Beginners will fly this drone into furniture, and its blades should survive that. This one is for the rotors that turn clockwise seen from above, two blades to a rotor. It swings on a vertical 2.2 mm pin, 6.8 from the rotor axis, between two plates 2.4 apart, and is thrown outward by the spin. The datum is the pin's axis on the lower plate's top face. The body's side stands 62 from the rotor axis, and the arm's pod reaches up to 5 below the datum. A pair has to lift 0.57 N at 9,000 rpm for 5.4 mN·m; the top speed is 9,500 rpm. 800,000 a year are needed.

Polypropylene bends on impact where a stiffer plastic may crack, and its low density keeps the pull on the pin down. A blade weighs about 0.54 g with its centre 28 mm from the rotor axis, so at 9,500 rpm it pulls with 15 N. Beside the bore the eye has about 8 mm² to carry that, or 2 MPa.

The tip is 52.4 mm from the pin. That makes a radius of 59.2 mm and leaves nearly 3 mm to the body. The chord is widest near the root, about 14.5 mm, and the pitch falls from 17° there to 8.5° at the tip, where the blade moves faster.

The section is a cambered aerofoil, 1.5 to 0.9 mm thick, with a round nose. Its trailing edge ends in a 0.5 mm land so that the mould fills. The eye is 2.2 mm high and bored 2.45 mm, so it swings freely.

The model, in CadQuery:

```python
"""Blade CW. The origin is on the pin's axis, 19.4 below the brief's datum."""

import math
import cadquery as cq

PLAY = 0.25  # on the diameter of a moulded running fit
PIN_D = 2.2
EYE_Z, EYE_D, TONGUE_L = (19.5, 21.7), 6.2, 9.3
BLADE = [(3.2, 2.5, 20.9, -2.5, 20.2, 0.1, 1.4), (5, 3.8, 21.0, -4.4, 19.1, 0.4, 1.5), (7.5, 5.2, 21.2, -6.6, 17.8, 0.7, 1.5),
         (11, 5.7, 21.2, -8.2, 17.0, 0.9, 1.3), (15, 5.6, 20.9, -8.2, 16.8, 0.9, 1.2), (22, 5.2, 20.3, -7.4, 16.8, 0.8, 1.1),
         (31, 4.7, 19.5, -6.4, 16.7, 0.7, 1.0), (40, 4.1, 18.5, -5.2, 16.6, 0.5, 0.95), (48, 3.5, 17.8, -4.2, 16.5, 0.4, 0.9), (52.5, 3.2, 17.4, -3.5, 16.4, 0.3, 0.9)]
AEROFOIL = [(0, 0.15), (0.025, 0.68), (0.1, 0.93), (0.35, 1), (0.82, 0.86)]  # share of the chord, and of the thickness
BLADE_EDGE = 0.5  # the trailing edge ends in the thinnest land that fills


def seat(d, mouth, floor):
    """A round seat or pilot hole without draft, with a lead-in at its mouth."""
    lead = math.copysign(min(0.3, d / 8), floor - mouth)
    profile = [(0, mouth - lead), (d / 2 + abs(lead), mouth - lead), (d / 2 + abs(lead), mouth), (d / 2, mouth + lead), (d / 2, floor), (0, floor)]
    return cq.Workplane("XZ").polyline(profile).close().revolve(360, (0, 0), (0, 1))


def evenly(rows, count, steps):
    """Rows at even distances, on curves through the given ones that never overshoot them."""
    rates = [[(v - u) / h for u, v in zip(a, b)] for a, b, h in zip(rows, rows[1:], steps)]
    slopes = [rates[0], *([2 * p * q / (p + q) if p * q > 0 else 0 for p, q in zip(a, b)] for a, b in zip(rates, rates[1:])), rates[-1]]
    found = []
    for i in range(count):
        s, k = i * sum(steps) / (count - 1), 0
        while k < len(steps) - 1 and s > steps[k]:
            s, k = s - steps[k], k + 1
        t, h = s / steps[k], steps[k]
        found.append([(1 + 2 * t) * (1 - t) ** 2 * a + t * (1 - t) ** 2 * h * p + t * t * (3 - 2 * t) * b + t * t * (t - 1) * h * q
                      for a, b, p, q in zip(rows[k], rows[k + 1], slopes[k], slopes[k + 1])])
    return found


def blade_sections():
    return evenly(BLADE, 18, [math.sqrt(b[0] - a[0]) for a, b in zip(BLADE, BLADE[1:])])


def blade():
    """A blade that turns anticlockwise, along +x from its pin: a cambered aerofoil with a round nose and a tapered tail."""
    sections, up = [], cq.Vector(0, 0, 1)
    for x, y0, z0, y1, z1, camber, thick in blade_sections():
        lead, trail = cq.Vector(x, y0, z0), cq.Vector(x, y1, z1)
        stations = [*AEROFOIL, (1, BLADE_EDGE / thick)]
        upper, lower = ([lead + (trail - lead) * u + up * (4 * camber * u * (1 - u) + s * share * thick / 2) for u, share in stations] for s in (1, -1))
        skins = [cq.Edge.makeSpline(points, parameters=[math.sqrt(u) for u, _ in stations]) for points in (upper, lower)]
        sections.append(cq.Wire.assembleEdges([skins[0], cq.Edge.makeLine(upper[-1], lower[-1]), skins[1], cq.Edge.makeLine(lower[0], upper[0])]))
    tip = BLADE[-1]
    outline = (
        cq.Workplane("XY", origin=(0, 0, 10))
        .polyline([(0, -12), (tip[0] - 12, -12), (tip[0] - 1.2, tip[3] - 0.3), (tip[0] - 0.1, tip[3] + 1.5), (tip[0] - 0.1, tip[1] - 1.2), (tip[0] - 1.2, tip[1] + 0.3),
                   (tip[0] - 12, 12), (0, 12)])
        .close()
        .extrude(20)
        .edges("|Z and >X")
        .fillet(1.5)
    )
    tongue = (
        cq.Workplane("XY", origin=((TONGUE_L - EYE_D / 2) / 2, 0, EYE_Z[0]))
        .slot2D(TONGUE_L + EYE_D / 2, EYE_D)
        .extrude(EYE_Z[1] - EYE_Z[0])
    )
    pocket = (
        cq.Workplane("XY", origin=(3.6, -2, EYE_Z[1] - 0.5))
        .box(TONGUE_L - 1.1 - 3.6, 4, 1.5, centered=False)
        .edges("|Z")
        .fillet(1.6)
    )
    return (
        cq.Workplane(obj=cq.Solid.makeLoft(sections))
        .intersect(outline)
        .union(tongue)
        .cut(seat(PIN_D + PLAY, EYE_Z[0], EYE_Z[1] + 1))
        .cut(pocket)
    )


result = blade().mirror("XZ")
```
